- The last link of a robot arm: tools bolt to its front, and it houses their electronics.
- Datum: the tool face and the last axis.
- Tool side: ISO 9409-1-50-4-M6, with a 63 mm face, 31.5 centring bore and 6 mm pin.
- Wrist side: a turning spigot, 71 mm across and 12 long, enters from 44 mm behind the tool face. It has six radial M4 threads, one of them 6 degrees off its pitch. The wrist's barrel is 86 across.
- An elastic band, 2 mm thick, hides those screws and should lie flush.
- Inside: a round board of 64 mm on three M3 posts, and a central 12 mm contact that a tool's plug reaches from the front.
- On the side: an M8 socket with 7 mm of thread.
- Load: 10 kg, and 54 N m at peak. Splashes.
- 100 a year.

Nearly every surface is round about one axis, so the flange is turned from 6061-T6 as a bowl, then drilled, tapped, reamed and powder coated. The coat adds about 0.08 mm a side, and the spigot has only 0.05 mm of play a side, so the whole inside, the tool face with its 63 mm rim and its bores, and all threads are masked first.

The floor is 12 mm thick. The standard's 31.5 mm bore takes 6 of that, and the contact's 12 mm hole the rest. The four M6 threads and the pin's hole run through the full 12. The posts' M3 holes stop short of the tool face. The M6 threads open into the room behind, so an unused one needs a plug against splashes.

Behind the floor is a 67 mm room for the board. Its 9.5 mm wall gives the side socket 8 mm of thread under a small spot face.

The rear 12 mm is bored to 71 for the spigot and turned down to 82 outside for the band. Six countersunk holes match the spigot, odd one included, so it fits one way only. At peak each screw takes 54 / (6 x 0.0355) = 254 N.

CAD program (CadQuery, mm):

```python
"""Tool flange. The last axis is z, and z = 0 is the open rim on the wrist side; the tool face lies at z = -44 and looks down."""

from math import cos, radians, sin
import cadquery as cq

FLANGE_REACH = 98
HEAD_SUNK = 0.4
GAP = 1
ODD_SCREW = 6  # degrees by which one radial screw of each port stands off its pitch, so that the port goes together one way only
TOOL_FACE, TOOL_PCD, TOOL_BORE, TOOL_STEP = 63, 50, 31.5, 6  # ISO 9409-1-50-4-M6
SOCKET_ANGLE = -60
TOOL_DECK = 12
TOOL_WAY = 12
TOOL_POST_R = 26
TOOL_POST_ANGLES = (22, 180, 270)

# Wrist
r = 43  # barrel
low = 53  # output face to the port's axis
reach = 62  # barrel's axis to the port's face
blend = 8
hub_d = 71
hub_t = 12
radial = (4, 12, 6)  # screws: thread, length, count
neck = r - 2
band_w = reach - r - blend + 1
sink_d = round(2.24 * radial[0] + 2 * HEAD_SUNK, 2)

TOOL_L = FLANGE_REACH - low - GAP
PIN_GRIP = 0.02
CLEARANCE = {3: 3.4, 4: 4.5, 5: 5.5, 6: 6.6, 8: 9, 10: 11}

deck = TOOL_DECK - TOOL_L
step = TOOL_STEP - TOOL_L
bore_r, inner_r = hub_d / 2, hub_d / 2 - 2

flange = (
    cq.Workplane("XZ")
    .moveTo(bore_r + 0.5, 0)
    .lineTo(bore_r, -0.5)
    .lineTo(bore_r, -hub_t)
    .lineTo(inner_r, -hub_t)
    .lineTo(inner_r, deck + 1)
    .tangentArcPoint((inner_r - 1, deck), relative=False)
    .lineTo(TOOL_WAY / 2 + 0.5, deck)
    .lineTo(TOOL_WAY / 2, deck - 0.5)
    .lineTo(TOOL_WAY / 2, 6 - TOOL_L)
    .lineTo(TOOL_BORE / 2, 6 - TOOL_L)
    .lineTo(TOOL_BORE / 2, 0.5 - TOOL_L)
    .lineTo(TOOL_BORE / 2 + 0.5, -TOOL_L)
    .lineTo(TOOL_FACE / 2 - 0.5, -TOOL_L)
    .lineTo(TOOL_FACE / 2, 0.5 - TOOL_L)
    .lineTo(TOOL_FACE / 2, step)
    .lineTo(r - 2, step)
    .tangentArcPoint((r, step + 2), relative=False)
    .lineTo(r, -band_w)
    .lineTo(neck, -band_w)
    .lineTo(neck, 0)
    .close()
    .revolve(360, (0, 0), (0, 1))
)

# countersunk radial screws round the port
hole_r, sink, depth = CLEARANCE[radial[0]] / 2, sink_d / 2, neck - hub_d / 2 + 1
screw = (
    cq.Workplane("XZ", origin=(neck, 0, -hub_t / 2))
    .polyline([(-depth, 0), (-depth, hole_r), (hole_r - sink, hole_r), (0.5, sink + 0.5), (0.5, 0)])
    .close()
    .revolve(360, (0, 0), (1, 0))
)
for k in range(radial[2]):
    angle = (k + 0.5) * 360 / radial[2] + ODD_SCREW * (k == 0)
    flange = flange.cut(screw.rotate((0, 0, 0), (0, 0, 1), angle))

# tool screws and pin
tool_face = cq.Workplane("XY", origin=(0, 0, -TOOL_L))
flange = flange.cut(tool_face.polarArray(TOOL_PCD / 2, 45, 360, 4).circle(6 / 2).extrude(12))
flange = flange.cut(tool_face.center(TOOL_PCD / 2, 0).circle((6 - PIN_GRIP) / 2).extrude(12))

# posts on the deck
TOOL_POSTS = [(TOOL_POST_R * cos(radians(a)), TOOL_POST_R * sin(radians(a))) for a in TOOL_POST_ANGLES]
tool_floor = cq.Workplane("XY", origin=(0, 0, deck))
flange = flange.cut(tool_floor.pushPoints(TOOL_POSTS).circle(3 / 2).extrude(-7))
flange = flange.cut(tool_floor.pushPoints(TOOL_POSTS).circle(2.5 / 2).extrude(-7.85))

# socket in the side
tool_socket = cq.Workplane("YZ", origin=(r - 1.5, 0, TOOL_STEP + 9 - TOOL_L))
socket = tool_socket.circle(11 / 2).extrude(2).union(tool_socket.circle(8 / 2).extrude(-9))
flange = flange.cut(socket.rotate((0, 0, 0), (0, 0, 1), SOCKET_ANGLE))

result = flange
```
